Design the cooler for an 11 W processor on a flat server card. Datum: x from the card's centreline, y from its front end, z up from the cooler's contact face.

- Chip lid: 24 x 24 mm, centred at (2, 58.3), with a soft pad between.
- Two push pins, 3 mm shank and 5 mm head, at (22.2, 44.8) and (-17.9, 71.7). Each has a 4.8 mm spring that seats at z = 3.3 and presses with 12 N. Leave them open from above.
- Converters need 1.5 mm free above z = 0, left of x = -14 and right of x = 18.
- Room: x within ±33, y from 42 to 84.5, z up to 22.

Air flows along x at 2.5 m/s and 35 °C, at worst 60 °C. Keep the contact face within 40 K of the air. We build 200,000 a year.

Air along x suits fins along x, so one extruded section in 6063-T6, sawn to 63.5 mm, gives the whole fin field. Ten rows, 1.6 thick at 4.35 pitch, stand 16.4 high on a 3.3 base whose top is the spring seat. Seven sawn cross slots, 3.2 wide, break the rows into short fins with fresh leading edges.

Fields round both pins are milled bare for the springs and heads, and the right rear corner is bare too. That leaves 65 fins and about 10,500 mm² of side face. At an assumed 40 W/m²K the rise is 11 / (40 x 0.0105) = 26 K, to be tested.

The underside is milled back 1.5 outside x = -14 to 18, which clears the converters and leaves a land wider than the lid. Pin holes are 3.3. The rear corners of the base are stepped. Fin roots have 0.4 radii and the tips are round, for the extrusion die. Black anodising finishes it.

CAD program (FreeCAD, mm):

```python
"""Heat sink."""

import math

import FreeCAD as App
import Part
from FreeCAD import Vector

PINS = [(22.2, 44.8), (-17.9, 71.7)]
SINK_W, SINK_H, BASE_T, RELIEF = 63.5, 19.7, 3.3, 1.5
ROWS, ROW_0, ROW_PITCH, FIN_T, ROOT_R, LEDGE = 10, 43.5, 4.35, 1.6, 0.4, 0.5
SLOTS, SLOT_PITCH, SLOT_W = 7, 7.45, 3.2
ROW_Y = [ROW_0 + ROW_PITCH * k for k in range(ROWS)]
SLOT_X = [SINK_W / 2 - SLOT_PITCH * (k + 1) + SLOT_W / 2 for k in range(SLOTS)]
SINK_FRONT, SINK_REAR = ROW_Y[0] - FIN_T / 2 - LEDGE, ROW_Y[-1] + FIN_T / 2 + LEDGE
PEDESTAL = (-14, 18)  # the land on the chip
CLEARINGS = [(1, 2, 1, -1), (0, 6, 1, 1), (5, 5, -1, 1)]
STEP_R, STEP_X, STEP_Y, REAR_STEP = 4.5, 24.6, 71.5, (-15.5, 80)
SINK_HOLE_D = 3.3


def line(a, b):
    return Part.LineSegment(a, b).toShape()


def arc(a, b, c):
    return Part.Arc(a, b, c).toShape()


def sink_profile():
    """The extruded section, in y and z."""

    def point(y, z):
        return Vector(-SINK_W / 2, y, z)

    bulge = ROOT_R * (1 - math.sqrt(0.5))
    start = point(SINK_FRONT, 0)
    end = point(SINK_FRONT, BASE_T)
    edges = [line(start, end)]
    for y in ROW_Y:
        front, rear = y - FIN_T / 2, y + FIN_T / 2
        foot = point(front - ROOT_R, BASE_T)
        front_root, front_tip = point(front, BASE_T + ROOT_R), point(front, SINK_H - FIN_T / 2)
        rear_tip, rear_root = point(rear, SINK_H - FIN_T / 2), point(rear, BASE_T + ROOT_R)
        edges += [
            line(end, foot),
            arc(foot, point(front - bulge, BASE_T + bulge), front_root),
            line(front_root, front_tip),
            arc(front_tip, point(y, SINK_H), rear_tip),
            line(rear_tip, rear_root),
        ]
        end = point(rear + ROOT_R, BASE_T)
        edges.append(arc(rear_root, point(rear + bulge, BASE_T + bulge), end))
    top, bottom = point(SINK_REAR, BASE_T), point(SINK_REAR, 0)
    edges += [line(end, top), line(top, bottom), line(bottom, start)]
    return Part.Face(Part.Wire(edges))


def sink_clearings():
    """Inner corner (x, y) of each field that is milled bare, and its ways out."""
    return [(SLOT_X[slot] - sx * (SLOT_W / 2 - 0.3), ROW_Y[row] + sy * (FIN_T / 2 + LEDGE), sx, sy) for slot, row, sx, sy in CLEARINGS]


SINK_STEPS = [(STEP_X, STEP_Y, 1, 1), (-STEP_X, STEP_Y, -1, 1), (*REAR_STEP, -1, 1)]


def corner(x, y, sx, sy, r, start, end):
    """A block from z = start to end that runs out from its rounded inner corner (x, y)."""
    bulge = r * (1 - math.sqrt(0.5))
    points = [
        Vector(x + sx * r, y, start),
        Vector(x + sx * SINK_W, y, start),
        Vector(x + sx * SINK_W, y + sy * SINK_W, start),
        Vector(x, y + sy * SINK_W, start),
        Vector(x, y + sy * r, start),
    ]
    edges = [line(a, b) for a, b in zip(points, points[1:])]
    edges.append(arc(points[-1], Vector(x + sx * bulge, y + sy * bulge, start), points[0]))
    return Part.Face(Part.Wire(edges)).extrude(Vector(0, 0, end - start))


sink = sink_profile().extrude(Vector(SINK_W, 0, 0))

# cross slots
for x in SLOT_X:
    sink = sink.cut(Part.makeBox(SLOT_W, SINK_REAR - SINK_FRONT, SINK_H, Vector(x - SLOT_W / 2, SINK_FRONT, BASE_T)))

for field in sink_clearings():
    sink = sink.cut(corner(*field, STEP_R, BASE_T, BASE_T + SINK_H))
for step in SINK_STEPS:
    sink = sink.cut(corner(*step, STEP_R, 0, BASE_T))

for x, side in zip(PEDESTAL, (-1, 1)):  # room for the converters beside the chip
    sink = sink.cut(
        Part.makeBox(SINK_W, SINK_REAR - SINK_FRONT, RELIEF, Vector(x + (side - 1) * SINK_W / 2, SINK_FRONT, 0))
    )

for x, y in PINS:
    sink = sink.cut(Part.makeCylinder(SINK_HOLE_D / 2, SINK_H, Vector(x, y, 0)))

result = sink.removeSplitter()
Part.show(result)
```
